The top of a camera's lid needs a cover sheet that hides its screws and gives a surface that wipes clean. Datum is the lid's centre, y to the back.

The lid is 86.5 mm round with side flats 79 apart, and its upper edge has a 0.8 mm chamfer. Seven round keys, 9.5 mm across, stand 1.5 mm above it. They are at (-18, 20), (-18, 0), (-18, -20), (0, 0), (0, -20), (18, 0) and (18, -20). A 4 mm lamp at (18, 20) stands 1 mm up. A cable sleeve with a 21 mm flange sits at (0, 27). The cable's far end has plugs that stay on, the largest 19 x 9.5 mm.

Four screw recesses, 5.3 mm across, lie on a 39.3 mm radius, 40 degrees either side of the y axis. Four 2 mm holes at (±9, ±10) also need covering.

The sheet sees fingers and cleaning alcohol, and is renewed whenever the lid has been opened. 100 a year, plus spares.

This is a wear part that gets peeled off, so it should be cheap and flat: self-adhesive polyester, cut to outline. Polyester stands up to alcohol and needs no frame or screws.

The outline is the lid's, drawn in by 1 mm all round. That keeps the edge 0.2 mm inside the chamfer, where a fingernail is less likely to lift it. The screw recesses reach out to 39.3 + 2.65 = 41.95 mm and the sheet to 42.25, so a centred sheet covers them by 0.3 mm.

A margin of 1.2 mm would cover them by only 0.1 mm, which is too little. The sheet has 0.2 mm of play round the sleeve's flange, and laid that far off centre it would leave a recess open by 0.1 mm, where alcohol and dirt get in. With the 1 mm margin, a sheet laid 0.2 mm off still covers the recesses by 0.1 mm and at worst just meets the chamfer.

At 0.5 mm thick it bridges the recesses. The keys still stand 1 mm proud and the lamp 0.5 mm.

The holes are 0.4 mm larger than what passes through them: 9.9 mm for the keys, 4.4 for the lamp and 21.4 for the cable sleeve's flange. The keys then move without rubbing, and a new sheet, threaded along the cable, drops over the sleeve. The largest plug is at most 21.2 mm from corner to corner, so it passes the sleeve's hole.

The part in build123d (millimetres):

```python
"""Keypad foil."""

from build123d import *

CAMERA_D = 86.5
CAMERA_FLATS = 79
KEY_D = 9.5
KEY_PLAY = 0.4
KEY_X = 18
KEY_Y = 20
LAMP_D = 4
FOIL_T = 0.5
FOIL_MARGIN = 1  # covers the screw recesses even when the sheet lies 0.2 off centre
RELIEF_Y = 27
RELIEF_FLANGE = 21
KEYS = [(-KEY_X, 0), (-KEY_X, -KEY_Y), (KEY_X, 0), (KEY_X, -KEY_Y), (0, -KEY_Y), (0, 0), (-KEY_X, KEY_Y)]
LAMP = (KEY_X, KEY_Y)


def camera_outline(inset=0):
    with BuildSketch() as outline:
        Circle(CAMERA_D / 2 - inset)
        Rectangle(CAMERA_FLATS - 2 * inset, 2 * CAMERA_D, mode=Mode.INTERSECT)
    return outline.sketch


def foil_outline():
    with BuildSketch() as outline:
        add(camera_outline(FOIL_MARGIN))
        for d, places in ((KEY_D + KEY_PLAY, KEYS), (LAMP_D + KEY_PLAY, [LAMP]), (RELIEF_FLANGE + KEY_PLAY, [(0, RELIEF_Y)])):
            with Locations(*places):
                Circle(d / 2, mode=Mode.SUBTRACT)
    return outline.sketch


with BuildPart() as foil:
    extrude(foil_outline(), amount=FOIL_T)

result = foil.part
```
